- Fills the gap between two wooden cheeks that grip a syringe's plunger, so that their bolt can clamp them without bending them.
- The gap is 1 mm, set by a rib of the plunger that lies between the cheeks farther back.
- Datum: an M3 pin through both cheeks; the plunger lies toward -x. The pin's holes are 3.2 mm.
- The clamping bolt is M2, in 2.2 mm holes at x = -5.8.
- The cheeks are 9 mm wide at the pin, with a round end about it; from x = -5.75 toward the plunger they are 21 mm wide.
- The plunger's thumb pad begins at x = -9 and must stay free.
- Gets wet when a syringe leaks.
- Four a kit, 20,000 a year.

Thickness is what counts here: thinner than the rib, and the bolt bends the cheeks; thicker, and they don't close on the plunger. I use 1 mm acetal sheet, which takes up very little water and so keeps its thickness when a syringe drips. It is laser-cut, as the shape is flat and simple.

The outline follows the cheeks' narrow end: 9 mm wide, with an R4.5 end about the pin. It keeps that width where they widen, so nothing stands out at the sides. Toward the plunger it stops at x = -8.85, just short of the thumb pad.

Two holes match the cheeks, 3.2 mm for the pin and 2.2 mm for the bolt, 5.8 mm apart. With pin and bolt through it, the shim can't turn or slip out, and it needs no glue.

CAD program (CadQuery, mm):

```python
"""Rod shim. As thick as the plunger's rib: it fills the gap between the cheeks where their bolt clamps them."""

import cadquery as cq

FLANGE_PLAY = 0.3  # round a syringe's flange or thumb pad in its slot
PIN_HOLE = 3.2
SMALL_HOLE = 2.2
PAD_T = 2
RIB_T = 1
EYE_R = 4.5
ROD_PAD, ROD_SCREW = 10, 5.8  # thumb pad and clamping screw, from the pin
ROD_SLOT = PAD_T + FLANGE_PLAY

shim = (
    cq.Workplane("XY")
    .moveTo(0, -EYE_R)
    .threePointArc((EYE_R, 0), (0, EYE_R))
    .hLineTo(-(ROD_PAD - ROD_SLOT / 2))
    .vLineTo(-EYE_R)
    .close()
    .extrude(RIB_T)
    .cut(cq.Workplane("XY").circle(PIN_HOLE / 2).extrude(RIB_T))
    .cut(cq.Workplane("XY").center(-ROD_SCREW, 0).circle(SMALL_HOLE / 2).extrude(RIB_T))
)

result = shim
```
